Forty times a year, a flat hip motor for a walking brace needs its outer end closed by a part that centres the rotor's tail bearing (8 × 16 × 5) and carries an angle sensor. Heights count outward from the motor housing's end face: the housing has a 60.05 mm bore, is 68 mm outside and has eight M2 threads on a 64 mm circle; the bearing lies from −6 to −1, the windings reach −2.5 and leave 45.6 mm free inside them, and the rotor's magnet ends at −1.8. The sensor board is 32 × 13 mm with M2 screws 27 mm apart, stands 4.5 mm high with a chip 1 mm below it that must pass close over the magnet without touching, and has to fit under a cap whose ceiling is at +4.5 and whose three M2.5 screws lie on a 48 mm circle; the rotor has a 0.6 mm air gap.

Everything here is round and must share one axis, so the part is turned from 7075-T6, with spigot and bearing seat cut in one chucking. The 60.02 mm spigot has 0.03 mm of play in the housing, little against the 0.6 mm air gap.

The bearing sits deeper than the tops of the windings. A 41 mm boss therefore reaches down inside them to −6, while the plate round it stays at −1.5 and clears them by 1 mm. A lip of 13.5 mm bore closes the outer end of the 16.02 mm seat.

A recess 36 mm wide sinks the sensor to −0.2. Its chip then passes 0.6 mm over the magnet, and its top stays 0.2 mm under the cap. On the plain outer face, at +2, it would hit the cap. Clearance holes for the eight housing screws and threads for cap and sensor are made in a jig.

CAD program (build123d, mm):

```python
"""End shield. z points outward; the motor housing's end face, from which the brief counts heights, is at z = 71."""

import math
from build123d import *

LEAD_IN = 0.4
BEARING_SEAT = 0.02
MAIN_BEARING = (30, 55, 10)
NOSE_BEARING = (6, 13, 5, 8.2)  # 686: bore, outside, width, inner ring
TAIL_BEARING = (8, 16, 5, 10.6)  # 688
MOTOR_D = 68
MOTOR_END = 71
STATOR_D = 60
SHIELD_Z, SHIELD_TOP, SHIELD_BOSS, SHIELD_RECESS, SHIELD_FLOOR = 65, 73, 41, 36, 70.8
SHIELD_PCD, SHIELD_SCREWS = 64, 8
ENCODER_PITCH = 27
CAP_PCD = 48
CAP_SCREWS = 3


def polar(radius, degrees):
    return radius * math.cos(math.radians(degrees)), radius * math.sin(math.radians(degrees))


def circle_of(pcd, count, start=0):
    return [polar(pcd / 2, start + 360 * k / count) for k in range(count)]


def corners(profile):
    """(r, z) round a half section that is given as (diameter, z) or (diameter, z, chamfer)."""
    points, out = [Vector(p[0] / 2, p[1]) for p in profile], []
    for k, p in enumerate(profile):
        sides = (points[k - 1], points[(k + 1) % len(points)]) if len(p) > 2 else ()
        out += [points[k] + (q - points[k]).normalized() * p[2] for q in sides] or [points[k]]
    return [(p.X, p.Y) for p in out]


def half_section(profile):
    return Face(Wire.make_polygon([(r, 0, z) for r, z in corners(profile)]))


ENCODER_SCREWS = circle_of(ENCODER_PITCH, 2)
SHIELD_HOLES = circle_of(SHIELD_PCD, SHIELD_SCREWS, 22.5)
CAP_HOLES = circle_of(CAP_PCD, CAP_SCREWS, 270)
MAIN_SEAT, NOSE_SEAT, TAIL_SEAT = (sizes[1] + BEARING_SEAT for sizes in (MAIN_BEARING, NOSE_BEARING, TAIL_BEARING))
END_SHIELD = [(TAIL_SEAT, SHIELD_Z, 0.3), (SHIELD_BOSS, SHIELD_Z, LEAD_IN), (SHIELD_BOSS, MOTOR_END - 1.5), (STATOR_D + 0.02, MOTOR_END - 1.5, 0.3), (STATOR_D + 0.02, MOTOR_END), (MOTOR_D, MOTOR_END),
              (MOTOR_D, SHIELD_TOP, 0.3), (SHIELD_RECESS, SHIELD_TOP, LEAD_IN), (SHIELD_RECESS, SHIELD_FLOOR), (TAIL_BEARING[1] - 2.5, SHIELD_FLOOR), (TAIL_BEARING[1] - 2.5, SHIELD_Z + TAIL_BEARING[2]),
              (TAIL_SEAT, SHIELD_Z + TAIL_BEARING[2])]

with BuildPart() as shield:
    revolve(half_section(END_SHIELD), Axis.Z)
    for points, d in ((SHIELD_HOLES, 2.2), (CAP_HOLES, 2.5), (ENCODER_SCREWS, 2)):
        with Locations(points):
            Hole(d / 2)

result = shield.part
```
